- Spacer that holds the back plate of a chain guard off a conveyor's end plate. Two are used at the guard's upper end.
- Distance between the two plates' facing sides: 37.9 mm.
- Each plate is 3.42 mm thick and has an 11 mm hole on the post's axis. An M10 × 20 bolt comes from each side, on a 2.2 mm lock washer.
- The fitter must be able to hold the post with a spanner while tightening the second bolt.
- Load: a share of the guard's 5 kg, and a 300 N push square on the guard.
- Indoors, next to an oiled chain; 600 a year.

A spanner has to hold it, so the post starts as hexagon bar, 19.05 mm across flats, and no flats need milling. The steel is free-cutting 11SMnPb30, since nearly all the work is facing, drilling and tapping. It is zinc plated.

The length is the gap itself, 37.88 mm, and both ends are faced so that the plates clamp flat. A turned chamfer takes the hexagon's corners off at each end and leaves a round seat about 18 mm across, well over the 11 mm holes.

One M10 thread runs right through, which is simpler than two blind ones. Each bolt loses 5.6 mm to washer and plate and enters by 14.4 mm. Two of them take 28.8 mm, so their tips stay 9 mm apart and both can pull up fully.

A 300 N push gives little more than 1 MPa of compression. Spanner and seat set the size, not strength.

The part in CadQuery (millimetres):

```python
"""Guard post."""

import math

import cadquery as cq

GA10 = 3.42
EDGE = 0.5
BOLT = 10
FLANGE = 41.3
POST_HEX, POST_LENGTH, POST_CHAMFER = 19.05, FLANGE - GA10, 2.5

hexagon = (
    cq.Workplane("XY")
    .polygon(6, POST_HEX / math.cos(math.pi / 6))
    .extrude(POST_LENGTH)
)

post = (
    cq.Workplane("XY")
    .circle(POST_HEX / 2 + POST_CHAMFER - EDGE)
    .extrude(POST_LENGTH)
    .edges("%CIRCLE")
    .chamfer(POST_CHAMFER)
    .intersect(hexagon)
    .faces(">Z")
    .workplane(origin=(0, 0, POST_LENGTH))
    .hole(BOLT)
)

result = post
```
